At the end of each ball screw in a lift, a pair of thrust bearings must be kept in its housing. Measure from the screw axis.

- Bearings: 32 mm outside, flush with the housing's face. The outer ring's side face runs from 26 to 32 mm in diameter; the inner ring ends at 21 mm.
- A lock nut turns with the screw outside the face. It is 20 mm in diameter for the first 4 mm and 25 mm beyond, and must stay within reach of a wrench.
- The face offers M4 threads 16 mm either way in both directions. It ends 24 mm above the axis and 33 mm to each side.
- A moving guard comes down to 26 mm above the axis.
- Lifting thrust goes into the housing's shoulder. Only if the lift is driven hard onto its lower stop do the bearings push outward, with 5.1 kN.
- 1,200 a year.

A flat plate is enough, because bearings and housing end flush. It is laser-cut from 5 mm S235 and zinc-plated.

The bore sets the function. At 27 mm it leaves 3.5 mm round the turning nut's 20 mm collar and still covers the outer ring from 27 to 32 mm, well away from the inner ring.

The outline is 46 mm square with 6 mm corners. That puts its top edge 23 mm above the axis, inside the housing's face and 3 mm below the guard. Four 4.5 mm holes match the threads.

In the fault case each screw holds 1.3 kN about 8 mm outside the ring. The ring pushes but cannot clamp the plate, so the bending has to pass the two strips beside the bore, together 46 - 27 = 19 mm wide. On each half of the cover the screws pull with 2.55 kN at 16 mm from the middle, and the ring pushes at 9.4 mm: 2.55 kN x 6.6 mm = 16.8 N m, or about 590 MPa in 3 mm plate. That is 2.5 times the yield of S235, so 3 mm would be too weak for the fault case, and the cover is 5 mm thick. At 5 mm the stress is about 210 MPa, just under yield. This will do for a rare fault, but would not for daily thrust.

The nut's 25 mm part runs 1 mm deep in the bore, with 1 mm of room all round, and 5 mm of it still stands out for the wrench. The designer of the lift is asked for M4 x 12 cap screws in place of 10 mm ones, to keep 7 mm in the threads. Their heads end only 1 mm lower than the nut, so the wrench has to be a socket, for which they leave 38 mm.

CAD program (build123d, mm):

```python
"""Bearing cover."""

from functools import cache
from build123d import *

SIGNS = [(1, -1), (-1, -1), (-1, 1), (1, 1)]
COVER_BOLTS = 16
COVER_T = 5  # the strips beside the bore take the bending if the lift hits its lower stop
THRUST_D = 32
CLEAR = {3: 3.4, 4: 4.5, 5: 5.5, 6: 6.6, 8: 9}  # ISO 273
CUT = Mode.SUBTRACT


def four(x, y):
    return [(sx * x, sy * y) for sx, sy in SIGNS]


def holes(d, places):
    with Locations(*places):
        Circle(d / 2, mode=CUT)


@cache
def make_bearing_cover():
    with BuildPart() as p:
        with BuildSketch():
            RectangleRounded(46, 46, 6)
            holes(THRUST_D - 5, [(0, 0)])
            holes(CLEAR[4], four(COVER_BOLTS, COVER_BOLTS))
        extrude(amount=COVER_T)
    return p.part


result = make_bearing_cover()
```
